Index finger, ring finger and thumb of a prosthetic hand share one fingertip. We need its rigid inside, which a 1.5 mm rubber sleeve will cover.

Dimensions are from the axis of the finger's last hinge, forward and toward the palm.
- It fits on a steel tang that runs from 6.5 to 14.5 mm forward, centred 3.3 mm toward the palm, 4.2 mm high and 7.4 mm wide, with 1.55 mm fillets at its root.
- A 2 mm cross pin, 10 mm long, is pressed through the tang at 11.5 mm. Its ends must not stand out.
- With its sleeve on, the tip ends no more than 34 mm forward, and it leans toward the palm so that index and thumb can meet.
- The sleeve is stretched on without glue and must not slip off.
- A push of 40 N acts 25 mm forward and 9 mm toward the palm.
- Keep it light: it sits at the end of a sprung finger. 1,200 a year.

A curved, hollow shape with a pocket at one end suits sintering in PA12. A moulding tool would need a core that cannot be pulled out past the bend.

The core runs from 6.5 to 29.1 mm forward and bends about 9 mm toward the palm. The bend brings the pads together in a pinch and also keeps the stretched sleeve from sliding off. It is made 0.3 mm larger all round than the sleeve's inside, or 0.2 mm where the bend slopes, which gives the sleeve its grip.

The pocket leaves 0.1 mm round the tang and widens at its mouth for the root fillets. The 2.1 mm pin hole goes right through. The core is 11 mm wide there, so a 10 mm pin ends below the surface and the sleeve shuts it in.

Beyond the tang the core is hollow, to save weight. Its wall is 1.5 mm measured square to the forward direction, but only about 1 mm thick where the bend slopes at some 45 degrees. The 40 N push acts about 5 mm beyond that place: 200 N mm on a section modulus of about 45 mm³ is under 5 MPa, and sintered PA12 bears over 40. The pocket is 0.3 mm deeper than the start of that hollow, so the two connect and loose powder runs out through the pocket.

The part in CadQuery (millimetres):

```python
"""Medium core. From the last hinge's axis, x runs forward and y toward the back of the hand, so the palm side is negative; z runs along the hinge."""

import math
import cadquery as cq


def polar(radius, angle, about=(0, 0)):
    return about[0] + radius * math.cos(math.radians(angle)), about[1] + radius * math.sin(math.radians(angle))


SMALL_PIN = 2
FORK_W = 7.4
SHOULDER = 6.5
TANG_END = 14.5
TANG_Y = -3.3
TANG_H = 4.2
TANG_PIN_X = 11.5
SLEEVE_WALL, SLEEVE_STRETCH, CORE_WALL = 1.5, 0.3, 1.5
TIP_SIZES = {"Long": (35.5, 11.3, 7, 10.4), "Medium": (30.3, 11, 7, 10.4), "Short": (26.5, 8.7, 6.5, 9.3)}  # length, droop, half width, depth of the heel


def tip_rows(size):
    length, droop, w, heel = TIP_SIZES[size]
    return [(SHOULDER, -6.7, 6.7, -heel, 4.2, TANG_Y, 2.6, 2.4), (10.5, -6.7, 6.7, 0.3 - heel, 4.2, -3.1, 2.6, 2.3),
            (length * 0.55, 0.3 - w, w - 0.3, -9.8, 3.2, -3.3, 2.4, 2.2), (length - 7.5, -w, w, -3.6 - droop, 9.6 - droop, 3 - droop, 2.2, 2.2),
            (length, -w, w, -6 - droop, 4.5 - droop, -1 - droop, 2.2, 2.2)]


def row_at(rows, x, wall=0, start=None, end=None):
    """The section at x, on curves through the rows that never overshoot them, less a wall and drawn in at the ends."""
    rates = [[(v - u) / (b[0] - a[0]) for u, v in zip(a, b)] for a, b in zip(rows, rows[1:])]
    slopes = [rates[0], *([2 * p * q / (p + q) if p * q > 0 else 0 for p, q in zip(a, b)] for a, b in zip(rates, rates[1:])), rates[-1]]
    k = min(max(sum(r[0] <= x for r in rows) - 1, 0), len(rows) - 2)
    h = rows[k + 1][0] - rows[k][0]
    t = (x - rows[k][0]) / h
    _, z0, z1, y0, y1, mid, back, palm = ((1 + 2 * t) * (1 - t) ** 2 * a + t * (1 - t) ** 2 * h * p + t * t * (3 - 2 * t) * b + t * t * (t - 1) * h * q
                                          for a, b, p, q in zip(rows[k], rows[k + 1], slopes[k], slopes[k + 1]))
    high = wide = 1
    for how, left in ((start, x - rows[0][0]), (end, rows[-1][0] - x)):
        if how and left < how[0]:
            shut = wall * (how[1] < 0.5)
            full = math.sqrt(max(0, 1 - ((how[0] - left) / (how[0] - shut)) ** 2))
            high, wide = (keep + (1 - keep) * full for keep in how[1:])
    return x, (z0 + z1) / 2, ((z1 - z0) / 2 - wall) * wide, (mid - y0 - wall) * high, (y1 - mid - wall) * high, mid, back, palm


def rim_point(row, angle):
    x, z, half, below, above, mid, back, palm = row
    c, s = polar(1, angle)
    n, height = (back, above) if s > 0 else (palm, below)
    r = (abs(c) ** n + abs(s) ** n) ** (-1 / n)
    return cq.Vector(x, mid + r * s * height, z + r * c * half)


def body(rows, wall=0, start=None, end=None, count=18, points=20, rim=rim_point):
    """A smooth solid along x, lofted through evenly spaced sections."""
    a, b = (rows[k][0] + way * wall * bool(how and how[1] < 0.5) for k, way, how in ((0, 1, start), (-1, -1, end)))
    fine = [row_at(rows, a + (b - a) * (1 - math.cos(k * math.pi / 400)) / 2, wall, start, end) for k in range(401)]
    run = [0]
    for p, q in zip(fine, fine[1:]):
        run.append(run[-1] + math.hypot(q[0] - p[0], max(abs(v - u) for u, v in zip(p[2:5], q[2:5]))))
    picked = [fine[sum(r <= run[-1] * k / (count - 1) + 1e-6 for r in run) - 1] for k in range(count)]
    return cq.Solid.makeLoft([
        cq.Wire.assembleEdges([cq.Edge.makeSpline([rim(row, 270 + 360 * k / points) for k in range(points)], periodic=True, parameters=list(range(points + 1)))])
        for row in picked
    ])


def tip_body(size, wall=0):
    """The last joint is a fixed bend."""
    return body(tip_rows(size), wall, start=(3, 0.97, 0.97) if wall else (3, 0.87, 0.87), end=(9, 0.08, 0.08), count=20)


size = "Medium"

# its powder runs out through the tang's pocket
hollow = cq.Workplane(obj=tip_body(size, SLEEVE_WALL - SLEEVE_STRETCH + CORE_WALL)).cut(
    cq.Workplane("YZ", origin=(TANG_END, 0, 0)).rect(60, 60).extrude(-20)
)

half, deep = TANG_H / 2 + 0.1, TANG_END - SHOULDER + 0.3
pocket = (
    cq.Workplane("XY", origin=(SHOULDER, TANG_Y, 0))
    .polyline([(-1, -half - 2.2), (1.2, -half), (deep, -half), (deep, half), (1.2, half), (-1, half + 2.2)])
    .close()
    .extrude(FORK_W / 2 + 0.1, both=True)
)
pin_hole = cq.Workplane("XY", origin=(TANG_PIN_X, TANG_Y, 0)).circle(SMALL_PIN / 2 + 0.05).extrude(10, both=True)

core = (
    cq.Workplane(obj=tip_body(size, SLEEVE_WALL - SLEEVE_STRETCH))
    .cut(hollow)
    .cut(pocket)
    .cut(pin_hole)
)

result = core
```
